A drone's plug-in battery is a polypropylene box with a lithium cell inside. This piece closes it for good: buyers must not be able to open it, and it has to stay shut when the 14 g battery falls 1.5 m.

Heights are from the box's rim.

- Box: 22.4 x 47.9 mm outside, 2 mm corners, 0.75 mm walls.
- Cell: 20 mm wide, its top 1.4 mm below the rim. A 2 mm foam pad on it should be squeezed by 25 to 35%.
- Connector: 7.8 mm wide, in the middle of the front end and 7.1 mm long; it reaches to 0.05 mm below the rim.
- Guide rails in the aircraft pass 0.85 mm above the rim.
- Every gram costs flight time.
- 200,000 a year.

Closing for good, quickly and without screws, points to ultrasonic welding, so the lid is polypropylene like the box. Polypropylene melts and sets sharply, so I use a shear joint instead of a pointed ridge.

A skirt runs round inside the box's wall. Its lowest 0.4 mm is 0.1 mm clear at each side and leads the lid in. The 0.7 mm above is 0.2 mm too wide at each side, and melts into the wall as the lid goes down.

The skirt is 1.1 mm deep, which leaves 0.3 mm over the cell's edges. It is cut away over 8.2 mm at the front, where the connector stands.

The plate is 0.75 mm thick, so it passes under the rails with 0.1 mm to spare. Its flat underside lies on the rim and squeezes the foam to 1.4 mm, by 30%. The lid is injection moulded and parts on that underside; the skirt holds it on the core.

The model, in build123d:

```python
"""Battery lid. Its skirt makes a shear joint: the foot leads it into the case, and the step above melts into the case's wall.
The case's rim lies at z = 18.8, and its front end at y = -1."""

from build123d import *

PLAY = 0.1  # between moulded pieces that lie against each other
RUN = 0.2  # at each side of the connector
FRAME_WALL = 0.75
KEEL = [(-44, 18.3), (-34, 12.6), (-24, 7.4), (-17, 6.7), (38, 6.7)]  # y, z of the aircraft's belly, which the battery lies in
PACK_W, PACK_Y, PACK_Z = 22.4, (-1, 46.9), (KEEL[-1][1] + FRAME_WALL + PLAY, 19.55)
SKIRT_H, WELD_H, WELD_SHEAR = 1.1, 0.7, 0.2  # the lid's skirt; this much of it is so much wider than the case, and melts
PLUG_W = 7.8
BULKHEAD_Y = 6.3


def block(xs, ys, zs):
    (x0, x1), (y0, y1), (z0, z1) = sorted(xs), sorted(ys), sorted(zs)
    return Solid.make_box(x1 - x0, y1 - y0, z1 - z0, Plane((x0, y0, z0)))


LID_Z = PACK_Z[1] - FRAME_WALL


def pack_outline(inset, z):
    with BuildSketch(Plane.XY.offset(z)) as plan:
        with Locations((0, sum(PACK_Y) / 2)):
            RectangleRounded(PACK_W - 2 * inset, PACK_Y[1] - PACK_Y[0] - 2 * inset, 2 - inset)
    return plan.sketch


with BuildPart() as lid:
    extrude(pack_outline(FRAME_WALL - WELD_SHEAR, LID_Z), amount=-WELD_H)
    extrude(pack_outline(FRAME_WALL + PLAY, LID_Z), amount=-SKIRT_H)
    extrude(pack_outline(2 * FRAME_WALL + PLAY, LID_Z), amount=-SKIRT_H, mode=Mode.SUBTRACT)
    add(block((-PLUG_W / 2 - RUN, PLUG_W / 2 + RUN), (PACK_Y[0], BULKHEAD_Y), (0, LID_Z)), mode=Mode.SUBTRACT)  # the plug stands here
    extrude(pack_outline(0, LID_Z), amount=FRAME_WALL)

result = lid.part
```
